- Stub axle for a wheel that leads a diamond wire past a saw's frame.
- Held by a steel block, 70 mm deep, with a 30 mm through-bore. Both of its faces can be reached. In the front face, 38 mm below the bore's axis, an M12 hexagon screw fills a tapped hole with 20 mm of thread. It holds nothing else, and its head stands 7.5 mm out.
- Wheel: 40 mm wide, bored to suit the axle. Its middle plane must lie 25 mm in front of the block's front face, with room for a spacer on each side. It is held on from the front.
- Load: the wire pulls with 1.6 kN and may turn back on itself at the wheel, so 3.2 kN acts across the axle.
- The axle must come out in the quarry with a spanner, after months in slurry.
- 10 a year.

Two diameters settle this part. The shank is 29.92 mm, an easy fit in the 30 mm bore that still comes out after months of slurry. The wheel's seat is 48 mm across and 50 mm long, so its middle is at 25 mm, and 5 mm remains on each side of the wheel for spacers. The step between them bears on the block's face.

The wheel's back lies 5 mm in front of the block, and the head of the block's M12 screw stands 7.5 mm out, so they would clash by 2.5 mm. Before the wheel is fitted, an M12 x 16 set screw therefore takes that screw's place. It goes in with threadlocker, 2 mm below the face, which uses 18 of the 20 mm of thread and leaves the wheel its 5 mm of clearance.

The shank is 69 mm long, 1 mm short of the block. A washer and M12 screw behind therefore pull on the block and draw the step tight. An M16 thread in the front end holds the wheel.

At the step, 3.2 kN x 25 mm = 80 N m gives 30 MPa in the solid shank. It is turned from 42CrMo4, for threads that are undone often, and plated with black zinc.

CAD program (OpenSCAD, mm):

```openscad
// Lever stub.

$fn = 96;
eps = 0.01;

FLAG_SCREW = 12;
KEEPER_THREAD = 20;
LEVER_HEAD = [74, 115, 70];
LEVER_STUB_D = 30;

LEVER_STUB_L = 50;
LEVER_STUB_FIT = LEVER_STUB_D - 0.08;
LEVER_STUB_DEEP = LEVER_HEAD[2] - 1;
LEVER_STUB_THREAD = 25;

function tap_drill(d) =
    lookup(d, [[4, 3.3], [6, 5], [8, 6.8], [10, 8.5], [12, 10.2], [16, 14], [20, 17.5]]);

function drill_depth(d, thread) = thread + round(4 * (d - tap_drill(d)));

// The outside of a round with both ends chamfered, from below.
module shank(d, low, high, low_edge = 1, high_edge = 1) {
    rotate_extrude()
        polygon([
            [0, low],
            [d / 2 - low_edge, low],
            [d / 2, low + low_edge],
            [d / 2, high - high_edge],
            [d / 2 - high_edge, high],
            [0, high]
        ]);
}

// A blind tapped hole, down from the face at z = 0 to the drill's point.
module tapped(d, thread) {
    core = tap_drill(d) / 2;
    depth = drill_depth(d, thread);
    rotate_extrude()
        polygon([
            [0, eps],
            [0, -depth - core * tan(20)],
            [core, -depth],
            [core, -thread],
            [d / 2, -thread],
            [d / 2, eps]
        ]);
}

difference() {
    union() {
        // runs on into the head, so its upper end is plain
        shank(LEVER_STUB_FIT, -LEVER_STUB_DEEP, 1);
        shank(48, 0, LEVER_STUB_L, 0.5, 2);
    }
    translate([0, 0, -LEVER_STUB_DEEP])
        mirror([0, 0, 1])
            tapped(FLAG_SCREW, KEEPER_THREAD);
    translate([0, 0, LEVER_STUB_L])
        tapped(16, LEVER_STUB_THREAD);
}
```
